This plate is the deck of a small quadcopter: four arms are clamped under it, and the electronics and canopy stand on it. Measure from the craft's centre, x across and y rearward, in mm.

- Arms, 9.2 wide, at 39 degrees to x: M2 screws from below at (±18.7, ±20.1) and (±10, ±11), needing threads here.
- Video board: threads at (±10, 31).
- Controller: threads at (±12.75, -0.75) and (±12.75, -26.25).
- Hinge support at (±5, -34.6) and roof posts at (±11.6, 38.7): tapped themselves, screwed on from below.
- Canopy ears of 4 radius turn about y -41.5 and must stop against the front edge when open at 90 degrees.

Each arm lifts with 4.5 N, 57 mm outboard of its outer screw. It flies in dry air and is crashed often. We need 1,000 a year.

A flat piece with many holes suits routing from sheet, and phenolic laminate insulates it from the boards and leads above.

Each arm's moment, 4.5 x 57 = 257 N·mm, pulls on its inner screw, 12.6 mm further in, with about 20 N. Threads cut in thin laminate would wear with every arm change. The 14 threaded places are therefore 3.1 mm holes for knurled steel press nuts. The sheet is 2 mm thick, so a 1.5 mm nut shank stays inside it. The four places with tapped neighbours are plain 2.2 mm holes.

Lobes 7.2 mm wide follow the arms and end 3.7 mm beyond the outer screws, so the arm bears on laminate and not on the screw alone. Between them the plate narrows to 32 mm. The front edge lies at y -37.4, where the opened ears meet it with 0.1 mm of play. Two 9 x 16 mm windows take out about 0.8 g.

The model, in CadQuery:

```python
"""Main plate."""

from math import cos, radians, sin, tan
import cadquery as cq

M2_CLEAR = 2.2
PRESS_NUT_HOLE = 3.1
MOTOR_X, MOTOR_Y = 63, 56
CORNERS = [(-1, -1), (1, -1), (1, 1), (-1, 1)]
ARM_ANGLE = 39
OUTER_SCREW = -57  # along the arm
PLATE_T = 2
PLATE_NOSE_X, PLATE_NOSE_Y, PLATE_NECK_Y = 13.5, -37.4, -33
PLATE_WAIST = 16
PLATE_LOBE_END, PLATE_LOBE_W = -53.3, 7.2
PLATE_TAIL_X, PLATE_TAIL_FROM, PLATE_TAIL_Y = 14.2, 29, 41.8
PLATE_WINDOW = (9, 16, 3)  # width, length, radius
POST_X = 11.6
POST_Y = 38.7
SUPPORT_BAR = (-37.2, -32)
SUPPORT_SCREW_X = 5
SUPPORT_SCREW_Y = sum(SUPPORT_BAR) / 2
BOARD_Y = -13.5
BOARD_PATTERN = 25.5
VIDEO_Y = 21
VIDEO_PATTERN = 20
X_SIDES = (-1, 1)


def on_arm(along, across=0):
    """x and y of a point of the arm at +x, +y, measured from its motor axis."""
    c, s = cos(radians(ARM_ANGLE)), sin(radians(ARM_ANGLE))
    return MOTOR_X + along * c - across * s, MOTOR_Y + along * s + across * c


def arm_line_at(across, x=None, y=None):
    """Where a line along that arm reaches x, or y."""
    x0, y0 = on_arm(0, across)
    slope = tan(radians(ARM_ANGLE))
    return (x, y0 + (x - x0) * slope) if y is None else (x0 + (y - y0) / slope, y)


def square(pattern, y):
    return [(a * pattern / 2, y + b * pattern / 2) for a, b in CORNERS]


def four(x, y):
    return [(a * x, b * y) for a, b in CORNERS]


def pair(x, y):
    return [(a * x, y) for a in X_SIDES]


def both_sides(half):
    return half + [(-x, y, r) for x, y, r in reversed(half)]


def rounded(corners):
    """A sketch through corners (x, y, radius)."""
    points = [(x, y) for x, y, _ in corners]
    outline = cq.Sketch().polygon(points + points[:1])
    for x, y, r in corners:
        if r:
            nearest = cq.selectors.NearestToPointSelector((x, y, 0))
            outline = outline.reset().vertices(nearest).fillet(r)
    return outline.reset()


INNER_SCREW = (VIDEO_PATTERN / 2, VIDEO_Y - VIDEO_PATTERN / 2)
ARM_SCREWS = four(*on_arm(OUTER_SCREW)) + four(*INNER_SCREW)
BOARD_SCREWS = square(BOARD_PATTERN, BOARD_Y)
VIDEO_SCREWS = square(VIDEO_PATTERN, VIDEO_Y)
POSTS = pair(POST_X, POST_Y)
SUPPORT_SCREWS = pair(SUPPORT_SCREW_X, SUPPORT_SCREW_Y)
PLATE_LOBE = [(*arm_line_at(-PLATE_LOBE_W / 2, x=PLATE_WAIST), 4), (*on_arm(PLATE_LOBE_END, -PLATE_LOBE_W / 2), 3), (*on_arm(PLATE_LOBE_END, PLATE_LOBE_W / 2), 2)]
PLATE_OUTLINE = both_sides([
    (PLATE_NOSE_X, PLATE_NOSE_Y, 0.5),
    (PLATE_NOSE_X, PLATE_NECK_Y, 4),
    *[(x, -y, r) for x, y, r in reversed(PLATE_LOBE)],
    *PLATE_LOBE,
    (PLATE_TAIL_X, PLATE_TAIL_FROM, 4),
    (PLATE_TAIL_X, PLATE_TAIL_Y, 3),
])
PLATE_WINDOWS = [(0, BOARD_Y), (0, VIDEO_Y)]
UPPER_NUTS = ARM_SCREWS + VIDEO_SCREWS[2:]
PLATE_NUTS = UPPER_NUTS + BOARD_SCREWS
PLATE_HOLES = SUPPORT_SCREWS + POSTS

window_width, window_length, window_radius = PLATE_WINDOW
windows = (
    cq.Workplane("XY")
    .pushPoints(PLATE_WINDOWS)
    .rect(window_width, window_length)
    .extrude(PLATE_T)
    .edges("|Z")
    .fillet(window_radius)
)

plate = (
    cq.Workplane("XY")
    .placeSketch(rounded(PLATE_OUTLINE))
    .extrude(PLATE_T)
    .cut(windows)
    .pushPoints(PLATE_NUTS)
    .circle(PRESS_NUT_HOLE / 2)
    .cutThruAll()
    .pushPoints(PLATE_HOLES)
    .circle(M2_CLEAR / 2)
    .cutThruAll()
)

result = plate
```
